- Needed: 300 a year, to fix a robot's forearm tube to the rotating joint that carries it.
- Datum: the tube's end face, z = 0, positive into the tube.
- Tube: 6061-T6, Ø110 outside, Ø100 bore. The joint's fixed side is 1 mm away from its end, so nothing may stand proud.
- Joint output: Ø69.9, entering the tube to a flat face at z = 9. Sixteen M3 threads on Ø62, first at 11.25°, start 7 mm below that face; 20 mm screws come from inside the tube. A Ø3 dowel at radius 31, 0°, stands 5 mm proud.
- A 1 mm O-ring round the joint's output, at z = 2.4, seals against the bore that it enters.
- A Ø28 hub with cables rises 6 mm from the face.
- Loads: 85 N m bending while holding, 73 N m peak torque.
- The tube must run true to the joint's axis. The tube's outside is hosed down.

The tube is 6061-T6, so the flange is too, and the two are welded. It is turned to Ø99.7, which slides into the Ø100 bore. A 5 mm bevel at the front edge, as deep as the tube's wall, takes the weld, which can then be milled flush with the tube's end.

The disc is 16 mm thick. A Ø70 recess, 9 mm deep, centres the joint's output, and leaves a 7 mm web for the screws. Its wall is turned smooth, since the joint's O-ring seals on it, and the weld runs unbroken all round to keep water out of the tube. With 7 mm of web and 7 mm of joint flange, a 20 mm screw has 6 mm of thread left. Bending loads the worst screw with 2 × 85 / (16 × 0.031) = 343 N.

Welding pulls the part out of true. The recess, its floor and the holes are therefore finished after welding, from the tube's own axis. The middle hole is Ø44, well clear of the hub and its cables.

The model, in FreeCAD:

```python
"""Forearm flange. Z runs into the tube from the face of the joint's fixed side, so the tube's end face is at z = 1 here."""

import math
import FreeCAD as App
import Part
from FreeCAD import Vector

SEAM_GAP = 1
DOWEL_FIT = 0.02  # so loose in the link
LEAD_IN = 0.5
CLEARANCE = {2.5: 2.9, 3: 3.4, 4: 4.5, 5: 5.5, 6: 6.6}
TUBE_D, TUBE_WALL = 110, 5
WELD_BEVEL = TUBE_WALL  # on the forearm flange; the weld fills it, and is milled flush with the tube's end
COLLAR_PLAY = 0.3


class SIZE_20:
    """One size of joint module. Z is its axis, 0 at the seam, and the output looks toward +Z."""
    output_d = 70
    output_circle = 62
    output_proud = 14
    screw = 3
    dowel = 3
    seam_seal = 6
    flange = 7  # output flange
    link_flange = 7
    link_hole = 44

    output_screws = 16
    gear_front = -(seam_seal + screw + 2)
    output_face = gear_front + output_proud
    flange_face = output_face + flange
    link_back = flange_face + link_flange


def polar(r, angle):
    return r * math.cos(math.radians(angle)), r * math.sin(math.radians(angle))


def bolt_circle(d, count):
    return [polar(d / 2, 180 / count + k * 360 / count) for k in range(count)]


def turned(points, breaks=(), size=LEAD_IN):
    """A body of revolution about Z from corners (diameter, z); breaks name the corners that are chamfered."""
    corners = [Vector(d / 2, 0, z) for d, z in points]
    outline = []
    for k, corner in enumerate(corners):
        if k in breaks:
            for neighbour in (corners[k - 1], corners[(k + 1) % len(corners)]):
                along = (neighbour - corner).normalize()
                outline.append(corner + along * size)
        else:
            outline.append(corner)
    half = Part.Face(Part.makePolygon(outline + outline[:1]))
    return half.revolve(Vector(0, 0, 0), Vector(0, 0, 1), 360)


def link_holes(s):
    height = s.link_back - s.flange_face
    bolts = [Part.makeCylinder(CLEARANCE[s.screw] / 2, height, Vector(x, y, s.flange_face))
             for x, y in bolt_circle(s.output_circle, s.output_screws)]
    dowel = Part.makeCylinder((s.dowel + DOWEL_FIT) / 2, height, Vector(s.output_circle / 2, 0, s.flange_face))
    return bolts + [dowel]


def forearm_flange_body(stock=0):
    """Pilot and bolting face keep their stock until the flange is welded in."""
    s, d = SIZE_20, TUBE_D - 2 * TUBE_WALL - COLLAR_PLAY
    pilot, face = s.output_d - 2 * stock, s.flange_face - stock
    return turned([(pilot, SEAM_GAP), (d - 2 * WELD_BEVEL, SEAM_GAP), (d, SEAM_GAP + WELD_BEVEL), (d, s.link_back),
                   (s.link_hole, s.link_back), (s.link_hole, face), (pilot, face)],
                  breaks=(0, 3, 4, 5))


flange = forearm_flange_body().cut(link_holes(SIZE_20))

result = flange
Part.show(result)
```
